Two ball bearings sit in a bore and must be clamped there by their outer rings, with this piece. Take the housing's rear face as the datum. The rear bearing's face lies 7.9 mm deep; its outer ring is 19 mm outside and bears from 15.4 mm outward. The housing is aluminium, with an M20 x 1 thread from its face to 7 mm deep and a 19 mm bore below that. Two turning lock nuts, 11.6 mm across their corners, and a 12.2 mm pulley stand in the middle and must run free. A belt passes 1.5 mm behind the face, so nothing may stand out. The bearings push rearward with up to 250 N. The piece has to be tightened from the rear; 3,000 a year.

Clamping a ring round a turning shaft calls for a threaded ring, turned from free-cutting steel bar and nickel plated. The 15.4 mm bore lets it press only on the outer ring and clears the pulley by about 1.6 mm all round.

The housing's thread stops 0.9 mm short of the bearing. A plain nose, 18.4 mm in diameter and 2 mm long, reaches past it into the 19 mm bore. Behind the nose about 4 mm of full M20 x 1 thread remains, where 250 N gives roughly 2 MPa in shear.

At 7.5 mm long, the ring ends 0.4 mm below the housing's face. Two slots cross its rear end, 3 mm wide and 1.5 mm deep. They give four places for a peg socket, which fits over the shaft.

CAD program (CadQuery, mm):

```python
"""Bearing stopper.

z = 0 is the nose's end, against the bearing, 7.9 below the housing's rear face; z runs to the rear.
"""

import cadquery as cq

EDGE = 0.3  # broken edges and lead-ins
STOPPER_THREAD, STOPPER_L, STOPPER_BORE, STOPPER_NOSE, STOPPER_SLOT = 20, 7.5, 15.4, (18.4, 2), (3, 1.5)  # M20 x 1


def turned(profile):
    """The half section (radius, z) of a round piece, revolved about z."""
    return cq.Workplane("XZ").polyline(profile).close().revolve(360, (0, 0, 0), (0, 1, 0))


def stopper_profile():
    nose, thread = STOPPER_NOSE[0] / 2, STOPPER_THREAD / 2
    return [(nose - EDGE, 0), (nose, EDGE), (nose, STOPPER_NOSE[1]), (thread, STOPPER_NOSE[1] + thread - nose), (thread, STOPPER_L - 0.6), (thread - 0.6, STOPPER_L)]


stopper = turned([(STOPPER_BORE / 2, 0), *stopper_profile(), (STOPPER_BORE / 2, STOPPER_L)])

# for a peg socket
slot = cq.Workplane("XY", origin=(0, 0, STOPPER_L)).rect(2 * STOPPER_THREAD, STOPPER_SLOT[0]).extrude(-STOPPER_SLOT[1])
stopper = stopper.cut(slot).cut(slot.rotate((0, 0, 0), (0, 0, 1), 90))

result = stopper
```
